Two toothed belts in a robot's forearm are tightened by shifting the motor's slide plate, 5 mm thick, up to 2.5 mm either way before its screws are locked. This piece gives an M4 adjusting screw something to push from, with about 300 N. It sits on a flat casting, between the two strands of the belt as seen from above, on two M4 threads 20 mm apart across the belt's run and 12 mm from the plate's edge in its middle position. The strands lie about 33 mm apart inside, and the belt's lower edge is 9.5 mm above the casting. Two per robot make 800 a year.

A small block with three holes is enough, so I saw it from flat steel bar: 12 x 30 x 8 mm. S235 holds an M4 thread well, and zinc keeps rust off the adjuster.

The adjuster's thread runs through the full 12 mm, three times its diameter, so 300 N is a light load. It lies 4 mm above the casting, and so its tip meets the edge of the 5 mm plate.

Two 4.5 mm holes, 20 mm apart, take the fixing screws on either side of the adjuster. At 8 mm high the block stays under the belt's lower edge, and the screw heads above it pass between the strands. With 12 mm of width, its face stands 6 mm from the plate, which leaves 3.5 mm when the plate comes closest.

All holes are drilled in one jig.

The model, in FreeCAD:

```python
"""Belt tensioner."""

import FreeCAD as App
import Part
from FreeCAD import Vector

CLEARANCE = {3: 3.4, 4: 4.5, 5: 5.5, 6: 6.6, 8: 9, 10: 11, 12: 13.5, 16: 18}

TENSIONER_SPAN = 20
TENSIONER_W, TENSIONER_L, TENSIONER_H = 12, 30, 8

part = Part.makeBox(TENSIONER_W, TENSIONER_L, TENSIONER_H, Vector(-TENSIONER_W / 2, -TENSIONER_L / 2, 0))

# screw holes
screw_holes = [
    Part.makeCylinder(CLEARANCE[4] / 2, TENSIONER_H + 2, Vector(0, side * TENSIONER_SPAN / 2, -1))
    for side in (-1, 1)
]

# adjuster thread, M4 right through
adjuster_thread = Part.makeCylinder(
    4 / 2, TENSIONER_W + 2, Vector(-TENSIONER_W / 2 - 1, 0, TENSIONER_H / 2), Vector(1, 0, 0)
)

result = part.cut(screw_holes + [adjuster_thread])
Part.show(result)
```
